A robot's turret turns ±180° on its base at up to 95°/s, and a loose harness about 38 mm across rises through the middle; this part guides the harness and keeps the grease of the gear room around it from the cables. It hangs from a 128 mm pad on the turret, which has a 90 mm bore 38 mm long below it and four M5 threads on a 110 mm circle. Measured down from that pad, gears and a shaft with a 96 mm bore spin round it as far as 218 mm, and a fixed 90 × 110 × 12 mm lip seal must run on it from 226 to 238 mm; above the pad, a rubber grommet of 88 mm bore needs a seat. 300 are needed a year.

The seal decides most of this part: it needs a hard, round 90 mm track that runs true. I turn the piece from thick-walled C45 tube, harden the track by induction and grind it.

The outside is 89.96 mm, so the turret's 38 mm long bore centres it. It also clears the spinning shaft by 3 mm. The bore is 80 mm, which leaves a 5 mm wall and lets the harness twist freely. On a plain 0.5 mm chamfer at the bore's lower edge the moving cables would chafe, so I round that edge to a 2 mm radius; the cone leaves 2.5 mm of wall there.

The tube ends 248 mm below the pad, 10 mm past the seal. A 20° cone at that end, 2.5 mm deep, leads the lip on during assembly.

A 124 × 6 mm flange lies on the pad under four M5 screws. Above it an 88 mm collar, 10 mm high, takes the grommet and stands as a dam against water on the turret. The finished piece is blackened.

The part in CadQuery (millimetres):

```python
"""Cable tube. z runs down from the collar's top; the turret's pad is at z = 16."""

import math
import cadquery as cq

CLEAR = {3: 3.4, 4: 4.5, 5: 5.5, 6: 6.6, 8: 9, 10: 11, 12: 13.5, 16: 17.5}
LEAD = 0.5  # lead-in chamfer of seats, spigots and shaft ends
LIP_ANGLE = 20  # of the cone that leads into a lip seal, DIN 3760
SLIP = 0.04
TUBE_SEAL = (90, 110, 12)
TUBE_COLLAR, TUBE_FLANGE, TUBE_LENGTH = 10, 6, 264
COLLAR_RADIUS, FLANGE_RADIUS, BORE_RADIUS = 88 / 2, 124 / 2, 80 / 2
SEAT_RADIUS = (TUBE_SEAL[0] - SLIP) / 2
LIP_DEPTH = 2.5
MOUTH = 2  # the radius of the bore's edge at the far end, in place of a chamfer; the moving harness leans on the mouth
BOLT_RADIUS = 55

flange_end = TUBE_COLLAR + TUBE_FLANGE
lip_start = TUBE_LENGTH - LIP_DEPTH / math.tan(math.radians(LIP_ANGLE))
mouth_mid = MOUTH * (1 - math.sqrt(0.5))

tube = (
    cq.Workplane("XZ")
    .moveTo(BORE_RADIUS + LEAD, 0)
    .lineTo(COLLAR_RADIUS - LEAD, 0)
    .lineTo(COLLAR_RADIUS, LEAD)
    .lineTo(COLLAR_RADIUS, TUBE_COLLAR)
    .lineTo(FLANGE_RADIUS - LEAD, TUBE_COLLAR)
    .lineTo(FLANGE_RADIUS, TUBE_COLLAR + LEAD)
    .lineTo(FLANGE_RADIUS, flange_end - LEAD)
    .lineTo(FLANGE_RADIUS - LEAD, flange_end)
    .lineTo(SEAT_RADIUS, flange_end)
    .lineTo(SEAT_RADIUS, lip_start)
    .lineTo(SEAT_RADIUS - LIP_DEPTH, TUBE_LENGTH)
    .lineTo(BORE_RADIUS + MOUTH, TUBE_LENGTH)
    .threePointArc(
        (BORE_RADIUS + mouth_mid, TUBE_LENGTH - mouth_mid),
        (BORE_RADIUS, TUBE_LENGTH - MOUTH),
    )
    .lineTo(BORE_RADIUS, LEAD)
    .close()
    .revolve(360, (0, 0), (0, 1))
)

bolt_holes = (
    cq.Workplane("XY", origin=(0, 0, TUBE_COLLAR - 1))
    .polarArray(BOLT_RADIUS, 45, 360, 4)
    .circle(CLEAR[5] / 2)
    .extrude(TUBE_FLANGE + 2)
)

result = tube.cut(bolt_holes)
```
